Design the clockwise propeller, seen from above, for a lifting drone. It must be the 10-inch size that the crews stock, with a pitch of 5 inches.

It goes on a 5 mm shaft, against a serrated metal seat 14 mm across, and an M5 flange nut 11.8 mm wide clamps it. The shaft stands 14.9 mm out of the seat and the nut is 7 mm high. Round the seat the motor's turning bell, 37.1 mm across, slopes away from the propeller: it lies 1 mm back from the seat's face at the seat's edge and 4.1 mm back at its own rim, and the blades must clear it. On half the places the motor is below the propeller, on the other half above it, so either face of the hub may meet the seat. Air always goes down.

Each one lifts about 10 N in hover and 41 N at most, at up to 13,500 rpm. Propellers get broken, so they must be cheap. The aircraft alone take 4,000 a year, before spares.

Cheap and by the thousand means a moulding, and PA6-GF30 gives the blades stiffness. There are three blades on a 254 mm circle.

From a radius of about 45 mm outward the blades follow the full 127 mm pitch. Further in, the angle is held to 24 degrees, which keeps the roots low enough for a 7 mm hub. The chord is widest, 23 mm, at a third of the radius. Thickness falls from 4.4 mm near the hub to 1.1 at the tip. At 41 N each blade carries 14 N, acting about 89 mm out; taking the section as an ellipse, bending stays near 45 MPa from 30 to 60 mm. Centrifugal pull comes on top, so it needs a spin test.

The hub is 14 mm across with two flat faces, so it clamps either way up. Six 2 mm pockets round the 5.1 mm bore keep its walls even, against sink marks. The blades stay above the hub's lower face, so they clear a bell below. They do rise past its upper face, by about 0.4 mm at a radius of 12 mm and 1.4 mm at the bell's rim; a bell above lies 2.3 and 4.1 mm back there, so they clear that too.

The part in build123d (millimetres):

```python
"""Propeller CW."""

import functools
import math
from build123d import *

PROP_D, PROP_PITCH, BLADES = 254, 127, 3
HUB_D, HUB_H, HUB_BORE, HUB_DRAFT = 14, 7, 5.1, 0.5
HUB_CORE_D, HUB_CORE_H, HUB_CORE_R = 2, 4.5, 4.8  # six pockets under the hub keep its walls even
ROOT_ANGLE, CAMBER, EDGE_LAND = 24, 0.04, 0.6
BLADE = [(4, 4.2, -4.2, 0.9, 4.6), (11, 6.5, -5.8, 0.6, 4.4), (20, 8.6, -7.8, 0.6, 3.7), (30, 9.8, -9.8, 0.6, 3.1), (40, 10.4, -10.5, 0.6, 2.7),
         (50, 10.8, -9.8, 1.1, 2.4), (62, 11, -8.6, 2.1, 2.1), (75, 10.8, -7.3, 2.8, 1.9), (88, 10.1, -6.2, 3.2, 1.7), (100, 8.9, -5.1, 3.5, 1.5),
         (110, 7.5, -4.3, 3.7, 1.4), (118, 6, -3.6, 3.8, 1.3), (123, 4.7, -3.2, 3.9, 1.2), (PROP_D / 2, 1.6, -2.6, 4, 1.1)]
ON_FLOOR = (Align.CENTER, Align.CENTER, Align.MIN)


def camber_point(row, s):
    """The blade's middle line at a radius, s from 0 at the leading edge to 1 at the trailing edge."""
    radius, lead, trail, low, _ = row
    chord = lead - trail
    rise = chord * min(PROP_PITCH / (2 * math.pi * radius), math.tan(math.radians(ROOT_ANGLE)))
    return Vector(radius, lead - s * chord, low + rise * (1 - s) + CAMBER * chord * 4 * s * (1 - s))


AEROFOIL = [(0, 0), (0.06, 0.5), (0.16, 0.85), (0.33, 1), (0.55, 0.87), (0.78, 0.52), (1, 0)]  # share of chord, share of thickness


def blade_section(row):
    swell = [Vector(0, 0, (EDGE_LAND + (row[4] - EDGE_LAND) * full) / 2) for _, full in AEROFOIL]
    back, face = ([camber_point(row, s) + way * t for (s, _), t in zip(AEROFOIL, swell)] for way in (1, -1))
    with BuildLine() as section:
        Spline(*back)
        Line(back[-1], face[-1])
        Spline(*face[::-1])
        Line(face[0], back[0])
    return Face(section.wire())


@functools.cache
def make_propeller_ccw():
    with BuildPart() as blade:
        loft([blade_section(row) for row in BLADE])
    with BuildPart() as propeller:
        Cone(HUB_D / 2, HUB_D / 2 - HUB_H * math.tan(math.radians(HUB_DRAFT)), HUB_H, rotation=(0, 0, 60), align=ON_FLOOR)
        with PolarLocations(0, BLADES):
            add(blade.part)
        Hole(HUB_BORE / 2)
        with PolarLocations(HUB_CORE_R, 2 * BLADES, 30):
            Cone(HUB_CORE_D / 2, HUB_CORE_D / 2 - 0.1, HUB_CORE_H, align=ON_FLOOR, mode=Mode.SUBTRACT)
    return propeller.part


with BuildPart() as propeller:
    mirror(make_propeller_ccw(), about=Plane.XZ)

result = propeller.part
```
